A jacket's chest strap is tightened through a wire ring. This part ties the ring's far bar to the left harness panel. Use that bar's axis as the datum.

The bar is 2 mm thick and suits 25 mm webbing. Its axis lies 2.1 mm above the harness panel's face, and the pull runs along the face, away from the panel. The ring pulls with up to 50 N and must be free to tilt when the strap is threaded. The panel is woven cloth and can be stitched through. The part lies on the chest under clothing or a cable, so it has to be flat and have no hard edges. It is worn indoors and wiped down. One per jacket, 20 a year.

A loop of webbing is the flattest way to hold a bar, so I cut 25 mm webbing, 1 mm thick, to length and fold it round the wire. The bar then bears on the whole width. At 50 N each of the two plies carries 25 N, or 1 MPa.

The eye has 0.1 mm of play round the wire, so the ring can tilt. The upper ply comes down to the lower one at a slope of 25°, within 6.5 mm of the bar, and the two run on flat together.

From there the lower ply is 16 mm long and the upper one 12 mm. That leaves room for a short box stitch through both plies and the panel. The 4 mm step thins the end, so the edge doesn't stand up as one ridge.

CAD program (build123d, mm):

```python
"""Chest anchor.

The origin isn't on the bar, but on the body's surface at the middle of the chest. X points to the wearer's left, Y into the chest and Z up along it.
The bar's axis is parallel to Z, about 75 mm toward +X.
"""

import math
from functools import cache
from build123d import *

RIGHT, LEFT = -1, 1  # the wearer's sides, as signs of x
TORSO = [  # z, half width, front, back, fullness in front, fullness behind
    (-12, 167, -124, 113, 2.5, 2.5),
    (50, 163, -118, 108, 2.5, 2.5),
    (100, 153, -114, 100, 2.5, 2.6),
    (150, 144, -113, 93, 2.5, 2.7),
    (205, 142, -113, 91, 2.6, 2.9),
    (260, 145, -114, 92, 2.7, 2.9),
    (286, 151, -128, 95, 3.0, 2.8),
    (316, 158, -141, 98, 3.2, 2.7),
    (350, 165, -140, 101, 3.0, 2.6),
    (385, 178, -127, 102, 2.7, 2.6),
    (420, 195, -108, 100, 2.5, 2.5),
    (455, 199, -89, 94, 2.4, 2.4),
    (485, 189, -72, 83, 2.3, 2.3),
    (503, 172, -63, 74, 2.2, 2.2),
    (518, 147, -57, 66, 2.0, 2.0),
    (529, 113, -54, 61, 2.0, 2.0),
    (537, 80, -52, 58, 2.0, 2.0),
    (547, 61, -50, 55, 2.1, 2.1),
    (570, 53, -46, 50, 2.2, 2.2),
    (598, 45, -40, 43, 2.2, 2.2),
    (618, 33, -31, 34, 2.1, 2.1),
    (634, 20, -22, 25, 2.0, 2.0),
]
AROUND = 48  # points round a section
SHOULDER_X = 195
SHOULDER_Z = 436
SWING = {RIGHT: -15, LEFT: -10}  # horizontal flexion, forward from the side
LIFT = {RIGHT: 66, LEFT: 13}  # elevation from hanging
WOVEN = (1.3, 1.8)
WEB_T = 1
WEB_GAP = 1
TICK_PITCH = 5
TAB_R = 9
LOWER_W = 50
LOWER_Z = 234
CHEST_W = 25
CHEST_Z = 435
CHEST_LEAN = 29
CINCHES = {  # width; x of its start, of the ring, and of the tab's two ends; the headings at which it touches the body
    "lower": (LOWER_W, -135, 102, -14, 98, (-72, -58, -44, -30, -18, -9, -3, 3, 9, 18, 30, 44, 58, 76)),
    "chest": (CHEST_W, -126, 59, 13, 58, (-26, -17, -10, -5, -1, 1, 5, 10, 17)),
}
TABS = {"lower": (LOWER_W, 27), "chest": (31, 22)}  # width, and where the scale starts
RINGS = {"lower": (4, 13, 10.5), "chest": (2, 10, 6.5)}  # wire, span, and the length of the webbing's eye; a pull of 200 N bends the lower ring with 150 MPa
ANCHOR_L, ANCHOR_GAP, EYE_PLAY, EYE_SLOPE = 16, 0.1, 0.1, 25
ARM_SENSOR = {RIGHT: (142, 32), LEFT: (106, 8)}


def frame(origin, x, z):
    """The place at origin whose Z is z, and whose X lies as near to x as it can."""
    x, z = Vector(x), Vector(z).normalized()
    return Plane(origin, x_dir=x - z * x.dot(z), z_dir=z).location


def spot(place, *point):
    return (place * Pos(*point)).position


def way(place, *direction):
    return spot(place, *direction) - place.position


@cache
def even(rows, count):
    """Rows at even steps, on curves that pass through the given ones and never overshoot them."""
    steps = [math.hypot(b[0] - a[0], b[1] - a[1]) for a, b in zip(rows, rows[1:])]
    rates = [[(v - u) / h for u, v in zip(a, b)] for a, b, h in zip(rows, rows[1:], steps)]
    slopes = [rates[0], *([2 * p * q / (p + q) if p * q > 0 else 0 for p, q in zip(a, b)] for a, b in zip(rates, rates[1:])), rates[-1]]
    out = []
    for i in range(count):
        s, k = i * sum(steps) / (count - 1), 0
        while k < len(steps) - 1 and s > steps[k]:
            s, k = s - steps[k], k + 1
        t, h = s / steps[k], steps[k]
        out.append([(1 + 2 * t) * (1 - t) ** 2 * a + t * (1 - t) ** 2 * h * p + t * t * (3 - 2 * t) * b + t * t * (t - 1) * h * q
                    for a, b, p, q in zip(rows[k], rows[k + 1], slopes[k], slopes[k + 1])])
    return out


def row_at(rows, z):
    fine = even(tuple(rows), 400)
    a, b = next((a, b) for a, b in zip(fine, fine[1:]) if b[0] >= z)
    return [u + (v - u) * (z - a[0]) / (b[0] - a[0]) for u, v in zip(a, b)]


def turns(count=AROUND):
    return [math.radians(70 + 360 * k / count) for k in range(count)]


def oval(z, x0, x1, y0, y1, front=2, back=2, count=AROUND):
    """Points round a level section; a fullness of 2 is an ellipse."""
    points = []
    for t in turns(count):
        c, s = math.cos(t), math.sin(t)
        n = (front + back) / 2 + (back - front) / 2 * s
        r = (abs(c) ** n + abs(s) ** n) ** (-1 / n)
        points.append(Vector((x0 + x1 + (x1 - x0) * r * c) / 2, (y0 + y1 + (y1 - y0) * r * s) / 2, z))
    return points


def torso_ring(row, grow=0, count=AROUND):
    z, half, front, back, *fullness = row
    return oval(z, -half - grow, half + grow, front - grow, back + grow, *fullness, count)


BRACKET_AT = {side: Pos(side * SHOULDER_X, 0, SHOULDER_Z) * Rot(0, 0, 90 - side * 90) for side in (RIGHT, LEFT)}
YOKE_AT = {side: BRACKET_AT[side] * Rot(0, 0, -side * SWING[side]) for side in (RIGHT, LEFT)}
ARM_AT = {side: YOKE_AT[side] * Rot(0, -LIFT[side], 0) for side in (RIGHT, LEFT)}


def toward(heading):
    return complex(math.cos(math.radians(heading)), math.sin(math.radians(heading)))


def dot(a, b):
    return a.real * b.real + a.imag * b.imag


def after(point, heading, length, turn):
    chord = 2 * length / math.radians(turn) * math.sin(math.radians(turn / 2)) if turn else length
    return point + toward(heading + turn / 2) * chord, heading + turn


def length_of(run):
    return sum(length for length, _ in run[2])


def steps_of(run, start, end):
    at, steps = 0, []
    for length, turn in run[2]:
        if (kept := min(end, at + length) - max(start, at)) > 1e-6:
            steps.append((kept, turn * kept / length))
        at += length
    return steps


def reach(run, distance):
    """The point and the heading that far along a run."""
    here = run[:2]
    for step in steps_of(run, 0, distance):
        here = after(*here, *step)
    return here


def stretch(run, start, end):
    """The part of a run between two distances along it."""
    return *reach(run, start), steps_of(run, start, end)


def outside(run, gap):
    """The run that lies that far to the right of another."""
    point, heading, steps = run
    return point + toward(heading - 90) * gap, heading, [(length + gap * math.radians(turn), turn) for length, turn in steps]


def backward(run):
    point, heading = reach(run, length_of(run))
    return point, heading + 180, [(length, -turn) for length, turn in run[2][::-1]]


def distance_to(run, x):
    return min(range(int(length_of(run))), key=lambda d: abs(reach(run, d)[0].real - x))


def taut(points, headings):
    """Webbing pulled tight round points, which lie to its left: it touches them at each heading."""
    outs = [toward(h - 90) for h in headings]
    touch = [max(points, key=lambda p: dot(p, out)) + out * WEB_T / 2 for out in outs]
    corners = [p + toward(h) * dot(q - p, out) / dot(toward(h), out) for p, q, h, out in zip(touch, touch[1:], headings, outs[1:])]
    line = [touch[0] - toward(headings[0]) * 3, *corners, touch[-1] + toward(headings[-1]) * 3]
    sides = [abs(b - a) for a, b in zip(line, line[1:])]
    cuts = [0, *(max(min(a / 2, b / 2, abs(c - p), abs(c - q)) - 0.7, 0.4) for a, b, c, p, q in zip(sides, sides[1:], corners, touch, touch[1:])), 0]
    steps = [(sides[0] - cuts[1], 0)]
    for k, turn in enumerate((b - a for a, b in zip(headings, headings[1:])), 1):
        steps += [(cuts[k] / math.tan(math.radians(turn / 2)) * math.radians(turn), turn), (sides[k] - cuts[k] - cuts[k + 1], 0)]
    return line[0], headings[0], steps


def on_torso(place, width, headings, more=()):
    """The run of a strap over the harness panels."""
    origin, axes = place.position, [way(place, *d) for d in ((1, 0, 0), (0, 1, 0), (0, 0, 1))]
    near = (p - origin for d in range(-45, 46, 3) for p in torso_ring(row_at(TORSO, origin.Z + d), 0, 180))
    points = [complex(p.dot(axes[0]), p.dot(axes[1])) for p in near if abs(p.dot(axes[2])) <= width / 2]
    return outside(taut(points + list(more), headings), WOVEN[1])


def eye_radius(name):
    """Of the webbing's middle, where it goes round the ring."""
    return (RINGS[name][0] + WEB_T) / 2 + EYE_PLAY


def doubled(name, lower, upper, gap):
    """Two runs, one that gap above the other, joined by an eye round the bar of a ring."""
    slope, radius, lead = math.radians(EYE_SLOPE), eye_radius(name), RINGS[name][2]
    ramp = (2 * radius * math.cos(slope) - WEB_T - gap) / math.sin(slope)
    flat = lead - 2 * radius * math.sin(slope) - ramp * math.cos(slope)
    eye = [(lead, 0), (radius * (math.pi + slope), -180 - EYE_SLOPE), (ramp, 0), (radius * slope, EYE_SLOPE), (flat, 0)]
    return *lower[:2], [*lower[2], *eye, *upper[2]]


def faceted(run, first):
    """A run of straights, creased between the ticks of its scale."""
    end = length_of(run)
    creases = [first + TICK_PITCH * (k + 0.5) for k in range(-4, 40, 2) if TAB_R < first + TICK_PITCH * (k + 0.5) < end - 3]
    headings = [reach(run, d)[1] for d in (creases[0] - TICK_PITCH, *(d + TICK_PITCH for d in creases))]
    steps, at = [], 0
    for crease, before, beyond in zip(creases, headings, headings[1:]):
        if beyond - before > 0.02:
            steps, at = [*steps, (crease - 0.5 - at, 0), (1, beyond - before)], crease + 0.5
    return reach(run, creases[0] - TICK_PITCH)[0] - toward(headings[0]) * (creases[0] - TICK_PITCH), headings[0], [*steps, (end - at, 0)]


def mirrored(run):
    """The run's mirror image in x = 0."""
    return -run[0].conjugate(), 180 - run[1], [(length, -turn) for length, turn in run[2]]


STRAP_AT = {
    "lower": Pos(0, 0, LOWER_Z),
    "chest": Pos(0, row_at(TORSO, CHEST_Z)[2], CHEST_Z) * Rot(-CHEST_LEAN, 0, 0),
    "back": Pos(0, 0, LOWER_Z) * Rot(0, 0, 180),
    "keeper": ARM_AT[RIGHT] * Pos(0, 0, -ARM_SENSOR[RIGHT][0]),
}


@cache
def cinch(name):
    """A strap that goes through a ring and back: the runs of strap, hook tape, tab and anchor, and the ring's place."""
    width, start, ring, tab, tab_end, headings = CINCHES[name]
    _, span, lead = RINGS[name]
    guide = on_torso(STRAP_AT[name], width, headings)
    start, ring, tab, tab_end = (distance_to(guide, x) for x in (start, ring, tab, tab_end))
    upper = lambda a, b, gap: outside(stretch(guide, a, b), WEB_T + gap)
    bar = lambda at, out: reach(guide, at)[0] + toward(reach(guide, at)[1]) * complex(out, -eye_radius(name))
    beyond = min((ring + span + 2 * lead - k / 10 for k in range(30)), key=lambda at: abs(abs(bar(at, -lead) - bar(ring, lead)) - span))
    bars = [bar(ring, lead), bar(beyond, -lead)]
    middle, along = sum(bars) / 2, bars[1] - bars[0]
    return {
        "strap": doubled(name, stretch(guide, start, ring), backward(upper(tab + 6, ring, WEB_GAP)), WEB_GAP),
        "tape": outside(stretch(guide, tab + 8, tab_end - 4), (WEB_T + WEB_GAP) / 2),
        "tab": faceted(outside(stretch(guide, tab, tab_end), 2 * WEB_T + WEB_GAP), TABS[name][1]),
        "anchor": mirrored(doubled(name, mirrored(backward(stretch(guide, beyond, beyond + ANCHOR_L))), mirrored(upper(beyond, beyond + ANCHOR_L - 4, ANCHOR_GAP)), ANCHOR_GAP)),
        "ring": frame((middle.real, middle.imag, 0), (along.real, along.imag, 0), (along.imag, -along.real, 0)),
    }


def section_of(run, thickness):
    with BuildSketch() as section:
        with BuildLine():
            ends = []
            for edge in (outside(run, thickness / 2), outside(run, -thickness / 2)):
                here = edge[:2]
                for length, turn in edge[2]:
                    points = [(p.real, p.imag) for p, _ in (here, after(*here, length / 2, turn / 2), after(*here, length, turn))]
                    ThreePointArc(*points) if abs(turn) > 0.02 else Line(points[0], points[2])
                    here = after(*here, length, turn)
                ends.append([(p.real, p.imag) for p in (edge[0], here[0])])
            for a, b in zip(*ends):
                Line(a, b)
        make_face()
    return section.sketch


run = cinch("chest")["anchor"]
width = CHEST_W
thickness = WEB_T

with BuildPart() as part:
    extrude(section_of(run, thickness), width / 2, both=True)

result = part.part
```
